Please draw the roof of a small video-flown racing drone. Origin at the frame's centre, nose to −y.

It screws to four M3 posts at (±20, ±22.8). Propellers of 38.1 mm radius turn about (±53, ±53), with their tips just below roof height. Two camera side plates, 1.5 mm thick, push 5 mm tabs up at (±10.75, −28.9) and must sit tight.

The camera pivots at y = −40.5, 9.9 mm below the roof. Its lens is 12 mm across and reaches 11.7 mm forward. It must tilt up at least 40 degrees, and the roof should stop it soon after. A video transmitter, 18 × 19 mm, is taped underneath at (0, −5.5).

Its antenna, 4.4 mm at the thickest, is threaded up at (0, 8.4) and tied down at y = 11.9. A receiver antenna rises at (−16.2, 9.8) in a grommet with a 3 mm neck, made for a 1.5 mm panel. Don't shadow 2.4 or 5.8 GHz. 2,000 a year.

With antennas above and a transmitter below, the roof has to let radio through. Phenolic laminate does, and at 1.5 mm it suits the grommet. It is routed from sheet.

The nose ends at y = −41.3. There its lower edge meets the lens barrel at 48 degrees, so the full 40 degrees is free. The ears round the posts have a radius of 2.9 mm, which leaves 3.8 mm to the propeller circles. The sides and tail are hollowed between the ears to save weight.

A 5 mm hole passes the antenna's 4.4 mm sleeve, so it can be threaded through in one piece. Two 3 mm holes at x = ±5.3 take the tie, and another holds the grommet. The camera slots, 6 × 1.6 mm with round ends, pinch the corners of the 5 mm tabs.

The plate also has a crescent slot and three small holes in the nose, two long side slots, and 3 mm holes above the board screws.

CAD program (CadQuery, mm):

```python
"""Top plate."""

import math
import cadquery as cq

PLATE_T = 1.5
M3_CLEAR = 3.2
SMALL_HOLE = 3
STANDOFF_L = 20
STANDOFF_X, STANDOFF_Y, EAR_R = 20, 22.8, 2.9
STACK = 30.5  # M3 flight stack standard
TOP_OUTLINE = [(0, -35.3, 6), (9.6, -33.8, 2.8), (19.4, -30.7, -4.8), (STANDOFF_X, -STANDOFF_Y, EAR_R), (23.3, -15.3, -4.5),
               (58.8, 2, -40), (STANDOFF_X, STANDOFF_Y, EAR_R), (0, 27.4, -12)]
NOSE_SLOT = [(0, -37.6, 1), (6.4, -34.3, 0.9), (6.4, -33, 0.9), (0, -33.6, -1.5)]
NOSE_HOLE_PITCH, NOSE_HOLE_Y = 6.4, -27.3
SLOT_W, SIDE_SLOT_X, SIDE_SLOT_Y, SIDE_SLOT_L = 1.6, 13.1, -4.5, 15
COAX_HOLE_D, COAX_HOLE_Y, TIE_X, TIE_Y = 5, 8.4, 5.3, 11.9
WHIP_X, WHIP_Y = 16.2, 9.8
TAB_Y, TAB_L = -28.9, 5
TAB_SLOT = (TAB_L + 1, SLOT_W)  # its round ends pinch the corners of the tab
CHEEK_X = (STANDOFF_L + PLATE_T) / 2
CORNERS = [(-1, -1), (1, -1), (1, 1), (-1, 1)]
STANDOFFS = [(a * STANDOFF_X, b * STANDOFF_Y) for a, b in CORNERS]
STACK_HOLES = [(a * STACK / 2, b * STACK / 2) for a, b in CORNERS]


def both_halves(half):
    return half + [(-x, y, r) for x, y, r in reversed(half) if x]


def band(discs):
    """The outline inside a band that is laid round discs."""
    runs = []
    for (x0, y0, r0), (x1, y1, r1) in zip(discs, discs[1:] + discs[:1]):
        heading = math.atan2(y1 - y0, x1 - x0) - math.asin((r1 - r0) / math.hypot(x1 - x0, y1 - y0))
        out_x, out_y = math.sin(heading), -math.cos(heading)
        runs.append(((x0 + out_x * r0, y0 + out_y * r0), (x1 + out_x * r1, y1 + out_y * r1)))
    outline = cq.Workplane("XY").moveTo(*runs[0][0])
    for (_, end), following in zip(runs, runs[1:] + runs[:1]):
        outline = outline.lineTo(*end).tangentArcPoint(following[0], relative=False)
    return outline.close()


plate = (
    band(both_halves(TOP_OUTLINE)).extrude(PLATE_T)
    .cut(band(both_halves(NOSE_SLOT)).extrude(PLATE_T))
)

result = (
    plate.faces(">Z").workplane(origin=(0, 0, 0))
    .pushPoints(STANDOFFS).hole(M3_CLEAR)
    .pushPoints(STACK_HOLES + [(k * NOSE_HOLE_PITCH, NOSE_HOLE_Y) for k in (-1, 0, 1)]
                + [(WHIP_X, WHIP_Y), (-WHIP_X, WHIP_Y), (TIE_X, TIE_Y), (-TIE_X, TIE_Y)])
    .hole(SMALL_HOLE)
    .pushPoints([(0, COAX_HOLE_Y)]).hole(COAX_HOLE_D)
    .pushPoints([(SIDE_SLOT_X, SIDE_SLOT_Y), (-SIDE_SLOT_X, SIDE_SLOT_Y)])
    .slot2D(SIDE_SLOT_L, SLOT_W, 90).cutThruAll()
    .pushPoints([(CHEEK_X, TAB_Y), (-CHEEK_X, TAB_Y)])
    .slot2D(*TAB_SLOT, 90).cutThruAll()
)
```
